The ballast, drive and wiring of a driverless forklift are open to the rear. Design what encloses them; a separate welded sheet closes the top. Positions: back from the walls' rear edge, sideways from the centre line, up from the floor.

- The walls' outer faces are at ±600 mm; the space to close runs from 232 to 1,180 mm up.
- Ballast reaches 135 mm back and 785 mm up, with 6 mm leads behind it. A rubber bumper below stands out to 203 mm.
- Each side has three M10 threads, in a bar whose face lies 3 mm inside the wall's outer face, 37 mm back, at 252, 704 and 1,156 mm.
- A 120 mm fan, holes on a 105 mm square, sits 210 mm to the far side, 930 mm up. Air must also get in.
- Two 22 mm push buttons: ±30 mm, 1,077.5 mm up.
- Welded pockets for stop buttons fill both rear corners: 113 mm wide, 53 mm deep, 1,012 to 1,143 mm up.
- Rain; removed for service. 20 a year.

At 20 a year a moulded cover would never pay for its tool, so this is one sheet of DC01, laser cut and bent twice into a U. The 3.04 mm sheet gets its stiffness from the two side legs, which also carry the screw holes. With six M10 screws out, it comes off to the rear.

The rear face stands 157 mm back. That leaves 19 mm behind the ballast for the leads and keeps the face inside the bumper. The legs stop 2 mm short of the walls, so that paint and tolerance don't jam them.

Seven slots, 92 × 8 mm, face the fan; seven more on the near side let air in, 420 mm from the fan's. The fan's and buttons' holes are cut in the same pass, as are the corner openings for the pockets. These are welded in before powder coating, so no bare seam is left.

The slots alone don't keep rain out: driven rain goes straight through them to the wiring, and the fan draws it in on the near side. So each set gets a sheet hood, closed at top and sides and open at the foot, 260 mm wide and 20 mm deep inside, from 1,000 down to 850 mm above the floor. Its mouth of 5,200 mm² doesn't throttle the slots' 5,100 mm². The bumper stops the truck only once it is pressed in, so the hood must stay well inside it: with its sheet it ends 180 mm back, which leaves the bumper 23 mm to give before the hood touches anyone. Four M4 × 10 screws and a foam seal hold it, so that the fan's screws can still be reached. The cover has their threads, 145 mm to either side of each set's middle, 865 and 985 mm up, where the screws' ends clear the fan.

The two hoods are pieces of their own. They are asked of their designer in this size, with 22 mm flanges outward at top and sides for screws and seal; the squeezed seal, 2 mm thick, counts in the 20 mm of depth. Without them the truck must stay out of the rain.

CAD program (CadQuery, mm):

```python
"""Rear cover. x runs to the rear from the load axle, and the walls' rear edge is at x = SEAM; y starts at the centre line, z at the floor."""

import cadquery as cq

T3 = 3.04
BEND_R = {T3: 4}
CLEAR = {4: 4.5, 10: 11}
SIDES = (-1, 1)  # near, far
HALF = 600
SILL = 232
DECK = 1180
SEAM = 1715
REAR = 1872
PANEL_GAP = 2
COVER_X, COVER_Z = 1752, (252, 704, 1156)
POCKET_X = 1822
POCKET_Y = 490
POCKET_Z = (1015, 1140)
STOP_Z = sum(POCKET_Z) / 2
BUTTON_Y, FAN_Y, FAN_Z, FAN_PITCH = (-30, 30), 210, 930, 105  # on the rear face
RAIN_HOOD_Z, RAIN_HOOD_PITCH = 925, (290, 120)  # screws of the hood over each set of slots: middle, and pitch across and up


def block(x, y, z):
    return cq.Workplane("XY", origin=(x[0], y[0], z[0])).box(
        x[1] - x[0], y[1] - y[0], z[1] - z[0], centered=False
    )


def make_rear_cover():
    front = SEAM + PANEL_GAP
    inside = (
        block((front, REAR - T3), (-HALF + T3, HALF - T3), (SILL, DECK))
        .edges("|Z and >X")
        .fillet(BEND_R[T3])
    )
    cover = (
        block((front, REAR), (-HALF, HALF), (SILL, DECK))
        .edges("|Z and >X")
        .fillet(BEND_R[T3] + T3)
        .cut(inside)
    )

    side_holes = (
        cq.Workplane("XZ")
        .pushPoints([(COVER_X, z) for z in COVER_Z])
        .circle(CLEAR[10] / 2)
        .extrude(HALF, both=True)
    )
    cover = cover.cut(side_holes)

    pocket_z = (POCKET_Z[0] - T3, POCKET_Z[1] + T3)
    for y in ((-HALF, -POCKET_Y + T3), (POCKET_Y - T3, HALF)):
        cover = cover.cut(block((POCKET_X - T3, REAR), y, pocket_z))

    rear = cq.Workplane("YZ", origin=(REAR, 0, 0))

    # air in on the near side, out through the fan
    slots = (
        rear.center(0, FAN_Z)
        .rarray(2 * FAN_Y, 14, 2, 7)
        .rect(92, 8)
        .extrude(-T3)
        .edges("|X")
        .fillet(3)
    )
    hood_points = [
        (v * FAN_Y + a * RAIN_HOOD_PITCH[0] / 2, RAIN_HOOD_Z + b * RAIN_HOOD_PITCH[1] / 2)
        for v in SIDES
        for a in SIDES
        for b in SIDES
    ]
    hood_holes = rear.pushPoints(hood_points).circle(4 / 2).extrude(-T3)  # M4 threads
    fan_holes = (
        rear.center(FAN_Y, FAN_Z)
        .rarray(FAN_PITCH, FAN_PITCH, 2, 2)
        .circle(CLEAR[4] / 2)
        .extrude(-T3)
    )
    button_holes = (
        rear.pushPoints([(y, STOP_Z) for y in BUTTON_Y])
        .circle(22.3 / 2)  # IEC 60947-5-1 panel hole
        .extrude(-T3)
    )
    return cover.cut(slots).cut(hood_holes).cut(fan_holes).cut(button_holes)


result = make_rear_cover()
```
